When weight comes off a prosthetic knee, a coil spring lifts its upper part to free the brake. Your part anchors and centres that spring's foot, and lets the fitter set its force.

Measure up from the top of the steel fin it stands on. The fin has an M3 hole with 6 mm of thread. The deck that the spring pushes is 24 mm up. The spring is 24.7 mm long when free, 4.4 mm inside and 7.2 outside, with a rate of 23 N/mm, and is solid at 14.7 mm. It stands on an M3 washer 0.5 mm thick and an M3 nut 1.5 mm thick.

Its length must be adjustable from 22 to 19 mm and no shorter. The deck tilts a little at each step, and most of the coils must be free to lean with it. The knee is open to sweat. 200 a year.

One turned piece in free-cutting stainless 303 does all three jobs.

Its M3 end goes 5.5 mm into the fin and continues above it for the nut. With the nut right down, nut and washer take 2 mm, so the spring is 22 mm long. A shoulder at 5 mm stops the washer after 3 mm of travel, at 19 mm, well short of the spring's solid 14.7. The force then runs from about 60 to 130 N, and the fitter cannot wind it solid, provided that the stud is locked in the fin. Left free, it would unscrew with a nut jammed against its shoulder, and the spring would go on past 19 mm. So its M3 end goes into the fin with high-strength thread locker, kept off the nut.

Above the shoulder a 4 mm shank centres the foot, with 0.2 mm of room each side. It is only 3 mm long, so the coils above it can lean with the deck. A 0.9 mm groove under the shoulder lets the thread run out. A slot in the top, 1 mm wide, takes a screwdriver.

The model, in CadQuery:

```python
"""Release stud. Its M3 end carries the adjusting nut, its shoulder ends the nut's travel, and its short shank centres the spring's foot.
z = 0 is the height of the knee's axis, 8.5 mm above the fin's top."""

import cadquery as cq

EDGE = 0.5
FIN_TOP = -8.5
RELEASE_NUT_T = 1.5
RELEASE_WASHER_T = 0.5
RELEASE_RANGE = 3
STUD_D = 4
STUD_IN = 5.5
STUD_TOP = -0.5
STUD_RUN_OUT = 0.9
STUD_SLOT = (1, 1.2)
STUD_SHOULDER = FIN_TOP + RELEASE_NUT_T + RELEASE_WASHER_T + RELEASE_RANGE


def turned(profile):
    """A solid of revolution about z through (radius, z) points."""
    return cq.Workplane("XZ").polyline(profile).close().revolve(360, (0, 0), (0, 1))


STUD = [(0, FIN_TOP - STUD_IN), (3 / 2 - 0.3, FIN_TOP - STUD_IN), (3 / 2, FIN_TOP - STUD_IN + 0.3), (3 / 2, STUD_SHOULDER - STUD_RUN_OUT), (2.3 / 2, STUD_SHOULDER - STUD_RUN_OUT), (2.3 / 2, STUD_SHOULDER),
        (STUD_D / 2, STUD_SHOULDER), (STUD_D / 2, STUD_TOP - EDGE), (STUD_D / 2 - EDGE, STUD_TOP), (0, STUD_TOP)]

slot = cq.Workplane("XY", origin=(0, 0, STUD_TOP)).rect(STUD_D, STUD_SLOT[0]).extrude(-STUD_SLOT[1])

result = turned(STUD).cut(slot)
```
